One gloved hand turns this ring to clamp a hinged lid on a socket's mouth. Sizes in mm, from the mouth plane and axis, locked.

- Lid: the ring snaps over an 82 bead onto an 80 neck, 2.1 high, and bears on a face 7.7 in front. The lid's rim is 110 across, with two 28° notches. Its arm, 34 wide and 49.6 to 56 above the axis, with its outside rounded to a radius of 56.7 about the axis, limits the turn at both ends. From 15 behind the mouth, the arm's hinge eyes spread out behind the ring's rim.
- Socket: two ramps, 107 across, on a 98 collar. Their backs follow an 8.5 lead and lie 6 behind the mouth at the locked position. The entry gaps leave room for about 23° of lug.
- Hinge cheeks begin 19.5 behind the mouth.
- Seal force 165 N; up to 10 N m by hand.
- The moulds cannot have slides that draw inward.
- Rain and dirt; 10,000 a year.

To snap on, the lip has to stretch from 80.4 to 82 mm, about 2%. That is too near the breaking strain of glass-filled nylon, so the ring is unfilled PA6 V0.

It is 125 mm across, with 12 shallow ribs for a gloved grip. At 25 mm high, its rim ends about 5 mm short of the hinge cheeks, but only about 1 mm short of the arm's eyes.

Two lugs, 20 mm wide, reach in to radius 51 and so overlap the ramps by 2.5 mm. Between the arm's edges they allow 120° of turn. Their faces follow the ramps' lead and carry about 83 N each.

With no inward slides to free the lugs, they are moulded as cored posts in a straight-pull tool. A T-slot cutter then mills the ramps' track through them. A second cutter bevels their leading ends, which lets them pick up a lid that still gapes a little on its seal.

The model, in build123d:

```python
"""Locking ring. Z points forward from the mouth. The lugs lie on the X axis, in mid-turn: locked, the ring stands 60° clockwise of this, seen from the front."""

from math import asin, atan2, degrees, hypot, radians, tan
from build123d import *

DRAFT, FLOAT = 0.55, 0.3
RAMP_R = 53.5
RAMP_START = 42.5
RAMP_THIN = 3.6
RAMP_LEAD = 8.5
POCKET_WIDTH = 2
INNER_ROW_R = 45
ARM_HALF = 17
ARM_Y = 49.6
SEAL_THICK = 4
SEAL_SQUEEZE = 1.3
LID_PLATE = 5
CROWN_R = 41
BEAD = 1
RING_LIP = 1.6
RING_PLAY = 0.2
RING_RELIEF = 0.7
NECK_R = CROWN_R - BEAD
RING_R, RING_HEIGHT, RING_TAPER, RING_WALL, RING_BAND, RING_FACE, RING_RISE = 62.5, 25, 2.5, 3.8, 5, 3, 0.6
RIBS, RIB_WIDTH, RIB_HEIGHT, RIB_AT = 12, 10.5, 1.8, -1.5
SKIRT_R, LUG_R, LUG_WIDTH, LUG_THICK, LUG_CHAMFER = 57.3, 51, 20, 7.5, 2.5
TRACK_R, BEVEL_R, BEVEL_NECK_R = 56.3, 10, 4
LID_Z = SEAL_THICK - SEAL_SQUEEZE
RING_SEAT_Z = LID_Z + LID_PLATE
RING_TOP_Z = RING_SEAT_Z + RING_FACE
RING_RIM_Z = RING_TOP_Z - RING_HEIGHT
TRACK_Z = RING_SEAT_Z - 0.6  # the track stops short of the land that bears on the lid
LUG_ARC = 2 * degrees(asin(LUG_WIDTH / 2 / LUG_R))
LUG_AT = degrees(atan2(ARM_Y, ARM_HALF) - asin(LUG_WIDTH / 2 / hypot(ARM_Y, ARM_HALF)))
LUG_Z = -RAMP_THIN - RAMP_LEAD * (RAMP_START + LUG_AT) / 360  # the middle of its working face
BEVEL = Vector(TRACK_R - BEVEL_R, 0, LUG_Z + 0.2).rotate(Axis.Z, -LUG_ARC / 2)  # the centre of its conical lead-in
DOWN = (Align.CENTER, Align.CENTER, Align.MAX)


def lean(length, angle=DRAFT):
    return abs(length) * tan(radians(angle))


def level(z):
    return Plane.XY.offset(z)


def profile(*points):
    """A half section of (radius, level) corners."""
    return Face(Wire.make_polygon([(r, 0, z) for r, z in points]))


def turned(*points, start=0, arc=360):
    with BuildPart() as body:
        revolve(profile(*points), Axis.Z, arc)
    return body.part.rotate(Axis.Z, start)


def helical(*points, start, arc, z):
    """A section swept along the bayonet's lead."""
    with BuildPart() as body:
        with BuildLine():
            Helix(RAMP_LEAD, RAMP_LEAD * arc / 360, RAMP_R)
        sweep(profile(*points), is_frenet=True)
    return body.part.rotate(Axis.Z, start).translate((0, 0, z))


def pocket(radius, start, arc, depth, width=POCKET_WIDTH):
    inner, outer = radius - width / 2, radius + width / 2
    with BuildPart() as room:
        with BuildSketch():
            with BuildLine():
                arcs = [CenterArc((0, 0), r, start, arc) for r in (outer, inner)]
                for end in (0, 1):
                    Line(arcs[0] @ end, arcs[1] @ end)
            make_face()
        extrude(amount=depth, dir=(0, 0, -1), taper=1)
    return room.part


def lug_post():
    """A bayonet lug as moulded: a cored post that hangs from the ring's face, chamfered to find the gap between the ramps"""
    end, face, half = LUG_Z - LUG_THICK, RING_SEAT_Z + RING_RELIEF, LUG_WIDTH / 2
    with BuildPart() as post:
        add(turned((LUG_R - 0.4, face), (LUG_R, LUG_Z), (LUG_R + 1.6, end), (SKIRT_R + 2, end), (SKIRT_R + 1, face), start=-30, arc=60))
        with BuildSketch(Plane.YZ):
            Polygon((LUG_CHAMFER - half, end), (half, end), (half + lean(face - end), face), (-half - lean(face - end), face), (-half, end + LUG_CHAMFER), align=None)
        extrude(amount=RING_R, mode=Mode.INTERSECT)
        add([Pos(Z=end) * Rot(X=180) * pocket(SKIRT_R - 1.5, start, 3.2, face - end, 3) for start in (-6.8, -1.6, 3.6)], mode=Mode.SUBTRACT)
    return post.part


def ring_moulding():
    top_r, band_r, band = RING_R - lean(RING_HEIGHT, RING_TAPER), RING_R - lean(RING_BAND, RING_TAPER), RING_RIM_Z + RING_BAND
    face, lip_r, lip_z = RING_SEAT_Z + RING_RELIEF, NECK_R + RING_PLAY, RING_SEAT_Z + RING_LIP
    with BuildPart() as rib:
        add(turned((band_r - 3, band), (band_r - 0.1, band), (top_r, RING_TOP_Z), (top_r - 3, RING_TOP_Z), start=-10, arc=20))
        with BuildSketch(Plane.YZ), Locations((0, band)):
            Trapezoid(RIB_WIDTH, RING_HEIGHT, 88, align=(Align.CENTER, Align.MIN))
        extrude(amount=RING_R, mode=Mode.INTERSECT)
        fillet([edge for edge in rib.edges() if edge.center().Z > band + 1 and edge.center().X > top_r - 2], 0.9)
    with BuildPart() as ring:
        add(turned((CROWN_R + FLOAT, RING_TOP_Z + RING_RISE), (top_r - RIB_HEIGHT, RING_TOP_Z + 0.1), (band_r - RIB_HEIGHT, band + 0.8),
                   (band_r - 0.5, band), (band_r, band), (RING_R, RING_RIM_Z), (RING_R - RING_WALL, RING_RIM_Z), (SKIRT_R + 0.3, band),
                   (SKIRT_R, face), (INNER_ROW_R + 2, face), (INNER_ROW_R, RING_SEAT_Z), (CROWN_R - 0.2, RING_SEAT_Z),
                   (lip_r, lip_z - 0.5), (lip_r, lip_z), (CROWN_R + FLOAT, lip_z)))
        fillet(ring.edges().filter_by(GeomType.CIRCLE).sort_by(Axis.Z)[-2], 1)
        with PolarLocations(0, RIBS, RIB_AT - LUG_AT):
            add(rib.part)
        with PolarLocations(0, 2):
            add(lug_post())
    return ring.part


with BuildPart() as way:  # the lug's face follows the ramp's lead, behind a bevel that draws a gaping lid shut
    add(helical((LUG_R - 2, -0.05), (TRACK_R - 1, 0.15), (TRACK_R, 0.25), (TRACK_R, RING_HEIGHT), (LUG_R - 2, RING_HEIGHT),
                start=-LUG_ARC, arc=2 * LUG_ARC, z=LUG_Z - RAMP_LEAD * LUG_ARC / 360))
    split(bisect_by=level(TRACK_Z), keep=Keep.BOTTOM)
    with Locations(BEVEL):
        Cone(BEVEL_NECK_R, BEVEL_R, BEVEL_R - BEVEL_NECK_R, align=DOWN)
with BuildPart() as ring:
    add(ring_moulding())
    with PolarLocations(0, 2):  # the ramps' track is milled through the posts, as no slide draws inward
        add(way.part, mode=Mode.SUBTRACT)

result = ring.part
```
